A drone's folding propeller needs a hub piece that joins its two blades to the motor. The motor's flat top has a 15.96 mm spigot, 2 mm high, with a 15 mm washer and a screw head above it, and four M4 threads on a 27 mm circle at 45° to the blades' line. The blades swing on 6 mm shoulder screws 30 mm either side of the axis. Their eyes are 30 mm across and lie on 12 mm washers on this piece; a second plate above them shares the load.

At 4,400 rpm each blade pulls outward with 2.5 kN, and the motor's torque peaks at 6 N m. The blade screws' nuts sit below, in openings of the motor's top. The propeller must run true.

Balance comes first: the hub must centre itself and hold both pivots at equal distances. The plate is laser-cut from 7075-T6, and the pilot and both pivots are then reamed in one jig.

- The 16 mm pilot fits over the spigot, and leaves room for the washer and screw head.
- The pivot holes are 6.02 mm, close on the 6 mm shoulders.
- Each arm is 22 mm wide and 6 mm thick. Beside a pivot hole, half the pull gives 1,250 N / (16 x 6 mm²) = 13 MPa.
- Round the four 4.5 mm screw holes it widens to a 38 mm disc, with 8 mm fillets into the arms. At 13.5 mm radius each screw passes on only 6 / (4 x 0.0135) = 111 N of drive.

CAD program (FreeCAD, mm):

```python
"""Lower clamp."""

import math
import FreeCAD as App
import Part
from FreeCAD import Vector


def sin(angle):
    return math.sin(math.radians(angle))


def cos(angle):
    return math.cos(math.radians(angle))


def polar(radius, angle):
    return radius * cos(angle), radius * sin(angle)


CLEAR = {3: 3.4, 4: 4.5, 5: 5.5, 6: 6.6}
ROOT_ANGLES = (45, 135, 225, 315)
PILOT_D = 16
HUB_SCREWS = [polar(13.5, a) for a in ROOT_ANGLES]
BLADE_PIVOT = 30
CLAMP_W = 22
LOWER_CLAMP_T = 6
CLAMP_HUB_D = 38
SHOULDER_HOLE = 6.02


def holes(d, places):
    return [Part.makeCylinder(d / 2, 24, Vector(x, y, -12)) for x, y in places]


BLADE_BOLTS = [(-BLADE_PIVOT, 0), (BLADE_PIVOT, 0)]


def make_lower_clamp():
    r = CLAMP_HUB_D / 2
    w = CLAMP_W / 2
    x = math.sqrt(r**2 - w**2)  # where the hub meets the straight sides
    b = BLADE_PIVOT

    plan = Part.Wire([
        Part.LineSegment(Vector(x, -w, 0), Vector(b, -w, 0)).toShape(),
        Part.Arc(Vector(b, -w, 0), Vector(b + w, 0, 0), Vector(b, w, 0)).toShape(),
        Part.LineSegment(Vector(b, w, 0), Vector(x, w, 0)).toShape(),
        Part.Arc(Vector(x, w, 0), Vector(0, r, 0), Vector(-x, w, 0)).toShape(),
        Part.LineSegment(Vector(-x, w, 0), Vector(-b, w, 0)).toShape(),
        Part.Arc(Vector(-b, w, 0), Vector(-b - w, 0, 0), Vector(-b, -w, 0)).toShape(),
        Part.LineSegment(Vector(-b, -w, 0), Vector(-x, -w, 0)).toShape(),
        Part.Arc(Vector(-x, -w, 0), Vector(0, -r, 0), Vector(x, -w, 0)).toShape(),
    ])
    clamp = Part.Face(plan).extrude(Vector(0, 0, LOWER_CLAMP_T))

    # upright edges between the hub and the arms
    corners = [
        e for e in clamp.Edges
        if e.BoundBox.ZLength > LOWER_CLAMP_T / 2
        and abs(e.CenterOfMass.x) < CLAMP_HUB_D / 2
    ]
    clamp = clamp.makeFillet(8, corners)

    return clamp.cut(
        holes(PILOT_D, [(0, 0)])
        + holes(CLEAR[4], HUB_SCREWS)
        + holes(SHOULDER_HOLE, BLADE_BOLTS)
    )


result = make_lower_clamp()
Part.show(result)
```
